Our fibre cleaver's lid is held shut by a magnet in a steel yoke. Please design the piece in the aluminium deck that the yoke lands on. It gives the magnet something to pull and is the lid's hard stop, so its top must lie flush with the deck.

Take the centre of the yoke's face as datum. The face is 20 mm across the tool and 5 mm front to back, and touches with two 0.85 mm lips along its long edges. The pull is about 24 N, released and made again at every cleave, 40,000 times or more. You have room for 26 x 8 mm, 3 mm deep, centred 0.4 mm behind the datum. The deck is at least 6.5 mm thick there, 8 mm at the middle, and can be reached from above. Dry indoor use, touched by hands. 6,000 a year.

The magnet needs steel and the lips need a hard, flat landing, so this is a plate of DC01 steel, 2.5 mm thick. It is blanked from strip, drilled, countersunk and nickel plated against handling.

At 22 x 6.5 mm it reaches 1 mm past each end of the yoke, 0.35 mm past its front and 1.15 mm past its rear. The 2.5 mm corners suit a pocket cut with a round mill; the yoke's front corners overhang them by about 0.1 mm, which costs next to no contact.

One M2.5 countersunk screw in the middle holds it. The lips cross the screw's head, so that must not stand proud: the 5.5 mm countersink takes the 4.7 mm head flush. The cone is 1.3 mm deep and leaves 1.2 mm of plate below it. The magnet's 24 N puts only 24/3.4 ≈ 7 MPa into the screw.

CAD program (OpenSCAD, mm):

```openscad
// Strike plate.
//
// The origin is the middle of its top face, 0.4 mm behind the centre of the yoke's face; x runs across the tool, z up.

$fn = 96;

CLEAR = 2.9;  // clearance hole, M2.5
STRIKE_L = 22;
STRIKE_W = 6.5;
STRIKE_T = 2.5;
STRIKE_R = 2.5;
SINK_MOUTH = 5.5;

eps = 0.01;

module plate() {
    difference() {
        translate([0, 0, -STRIKE_T])
            linear_extrude(STRIKE_T)
                offset(r = STRIKE_R)
                    offset(delta = -STRIKE_R)
                        square([STRIKE_L, STRIKE_W], center = true);

        translate([0, 0, -STRIKE_T - eps])
            cylinder(d = CLEAR, h = STRIKE_T + 2 * eps);

        // 90 degree countersink
        translate([0, 0, -SINK_MOUTH / 2])
            cylinder(r1 = 0, r2 = SINK_MOUTH / 2 + eps, h = SINK_MOUTH / 2 + eps);
    }
}

plate();
```
